A sonar stands on a tubular column above the vehicle's bow. Design the foot that fixes this column to a 6 mm steel plate. One per vehicle, 20 a year, in sea water.

Heights are from the plate's top face. The plate has four M5 threads on a 112 mm circle. Inside that circle, four M5 screw heads on an 84 mm circle, each on an 11 mm insulating washer, stand up to 6.5 mm high; they hold the camera head below and must stay clear. That head's round cover, 54 mm across, rises through the middle to 25 mm.

The column is 72 mm outside and 58 mm inside, with four M3 threads in its end on a 65 mm circle. It starts at 16 mm and ends at 212 mm. Worst load: a line catches the column's top while the vehicle pushes ahead with 220 N. The column must not rattle.

The line's pull puts 220 × 196 mm = 43 N m on the column's base. Shared over the M3 screws' circle, that is about 350 N in each of the two hardest-worked screws, which they carry easily.

The foot is turned from 6061 and hard anodised. It is 134 mm across and 18 mm thick, with four clearance holes for the M5 screws. A recess underneath, 98 mm wide and 7 mm deep, clears the insulated screw heads. It also hides the heads of the M3 screws, which come up through the 9 mm floor left above it. The 58 mm bore continues the column's and passes the 54 mm cover with 2 mm all round.

Above the floor, an 84 mm neck surrounds the column for 16 mm. The socket is bored 0.2 mm over size so the column slides in, and one M4 set screw through the neck takes up the play.

The model, in FreeCAD:

```python
"""Column flange."""

import FreeCAD as App
import Part
from FreeCAD import Vector
import math

Y = Vector(0, 1, 0)
Z = Vector(0, 0, 1)
lead_in = 0.5
clearance_of = {2: 2.4, 3: 3.4, 4: 4.5, 5: 5.5, 6: 6.6, 8: 9, 10: 11}
rot_d = 94
flange_d, flange_t, flange_pcd, flange_recess, flange_seat = 134, 18, 112, 7, 2
flange_neck_d, flange_top, neck_screw_z = 84, 32, 26
column_d = 72
column_bore = 58
column_pcd = 65


def ring(pcd, count, z=0, start=0):
    """Places on a bolt circle."""
    angles = [math.radians(start + 360 * k / count) for k in range(count)]
    return [Vector(pcd / 2 * math.cos(a), pcd / 2 * math.sin(a), z) for a in angles]


def section(*steps):
    """Half section of a round piece from (diameter, z) corners; a third number chamfers that corner."""
    spots, points = [Vector(s[0] / 2, 0, s[1]) for s in steps], []
    for k, (step, spot) in enumerate(zip(steps, spots)):
        beside = (spots[k - 1], spots[(k + 1) % len(spots)])
        points += [spot + (other - spot).normalize() * step[2] for other in beside] if len(step) > 2 else [spot]
    return Part.Face(Part.makePolygon(points + points[:1]))


def drilled(places, d, depth, into=-Z):
    """Plain holes from each place, down unless told otherwise."""
    return [Part.makeCylinder(d / 2, depth, place, into) for place in places]


seat, floor, recess = column_d + 0.2, flange_t - flange_seat, rot_d + 4
part = section((recess, 0), (flange_d, 0, lead_in), (flange_d, flange_t, 2), (flange_neck_d, flange_t, 4), (flange_neck_d, flange_top, 1), (seat, flange_top, lead_in), (seat, floor),
               (column_bore, floor), (column_bore, flange_recess, 1), (recess, flange_recess)).revolve(Vector(0, 0, 0), Z, 360)
holes = drilled(ring(flange_pcd, 4, flange_t, 45), clearance_of[5], flange_t)
holes += drilled(ring(column_pcd, 4, floor, 45), clearance_of[3], floor)
holes += drilled([Vector(0, -flange_neck_d / 2, neck_screw_z)], 4, flange_neck_d / 4, Y)

result = part.cut(holes)
Part.show(result)
```
